As a milling spindle warms, its shaft grows by about 0.055 mm between the bearings. The rear pair must follow while springs keep its preload constant. The sleeve holds that pair and slides in a fixed seat. Lengths run from the floor of the seat's bore.

1. Seat: hardened, 43.00 mm bore, 27.2 mm deep.
2. Bearings: two, 37 mm outside, with a spacer between them; together they reach from 3.0 to 27.0 mm. Their inner rings are 26 mm across and turn at 24,000 rpm.
3. Springs: six, 5 mm thick, on a 37 mm circle, pushing the outer rings rearward through the sleeve with about 150 N in all.
4. Float: 0.5 mm either way.
5. A 2 mm pin stands 2.2 mm out of the floor on a 32.5 mm circle, to stop rotation.
6. Side load at the bearings: 76 N.
7. 1,500 a year.

Sliding freely without rattling is the whole task. The outside is ground to 42.985 mm, 0.015 mm under the seat. A sleeve 20 K warmer than the seat grows 43 × 12e-6 × 20 = 0.010 mm and still moves. Friction from the side load, at a coefficient of 0.15, is 76 × 0.15 = 11 N, small beside the 150 N of the springs.

Bearing steel 100Cr6, turned from tube, hardened and ground, resists wear in the seat and grows with the bearing rings.

The front lip takes the springs on one face and pushes the outer ring with the other. Its 28 mm bore clears the turning inner ring by 1 mm a side. The 37 mm bore behind it is 24 mm deep and holds the whole bearing pair.

The pin enters a 2.4 mm hole in the lip. The lip is 2.5 mm thick, so the 2.2 mm pin never reaches the bearing.

The part in build123d (millimetres):

```python
"""Sliding sleeve. Its front face is at z = 0, in mid-float 0.5 mm behind the floor of the seat's bore; z runs rearward.

REAR_Z, SLEEVE_Z and LOCKNUT_Z are stations along the spindle, where that floor lies at 181.
"""

from math import cos, radians, sin
from build123d import *

EDGE = 0.3
CLOSE = 0.015
REAR = (20, 37, 9, 26)  # 71904, in tandem, sprung rearward
REAR_Z = 184
REAR_GAP = 6
REAR_ROWS = (REAR_Z, REAR_Z + REAR[2] + REAR_GAP)
LOCKNUT_Z = REAR_ROWS[1] + REAR[2]
SLEEVE_LIP_D = 28
SLEEVE_Z = 181.5
SLEEVE_D = 43
SLEEVE_L = LOCKNUT_Z - SLEEVE_Z
KEY_SLOT = 2.4
SLEEVE_KEY = (32.5, [0])


def section(*points):
    """Half section through the axis, from (diameter, z) corners."""
    with BuildSketch(Plane.XZ) as sketch:
        Polygon(*[(d / 2, z) for d, z in points], align=None)
    return sketch.sketch


def turned(*rows, mode=Mode.ADD):
    """Revolves rows of (diameter, z) or (diameter, from, to)."""
    points = [(d, z) for d, *places in rows for z in places]
    revolve(section((0, points[0][1]), *points, (0, points[-1][1])), Axis.Z, mode=mode)


def bored(*rows):
    turned(*rows, mode=Mode.SUBTRACT)


def rims(builder, *corners):
    """The circular edges at these (diameter, z) corners."""
    circles = builder.edges().filter_by(GeomType.CIRCLE)
    return [e for e in circles for d, z in corners if abs(2 * e.radius - d) + (e.arc_center - (0, 0, z)).length < 1e-3]


def polar(circle, angles):
    return [(circle / 2 * cos(radians(a)), circle / 2 * sin(radians(a))) for a in angles]


def axial(circle, angles, z, way):
    """Mouths of holes on a circle; each plane's z points into the metal."""
    return [Plane((x, y, z), z_dir=(0, 0, way)) for x, y in polar(circle, angles)]


def drilled(mouths, d, depth):
    with Locations(*mouths):
        Cylinder(d / 2, depth, align=(Align.CENTER, Align.CENTER, Align.MIN), mode=Mode.SUBTRACT)


d, lip = SLEEVE_D - CLOSE, REAR_Z - SLEEVE_Z
with BuildPart() as p:
    turned((d, 0, SLEEVE_L))
    bored((SLEEVE_LIP_D, 0, lip), (REAR[1], lip, SLEEVE_L))
    chamfer(rims(p, (d, 0), (d, SLEEVE_L), (REAR[1], SLEEVE_L)), EDGE)
    drilled(axial(*SLEEVE_KEY, 0, 1), KEY_SLOT, lip)

result = p.part
```
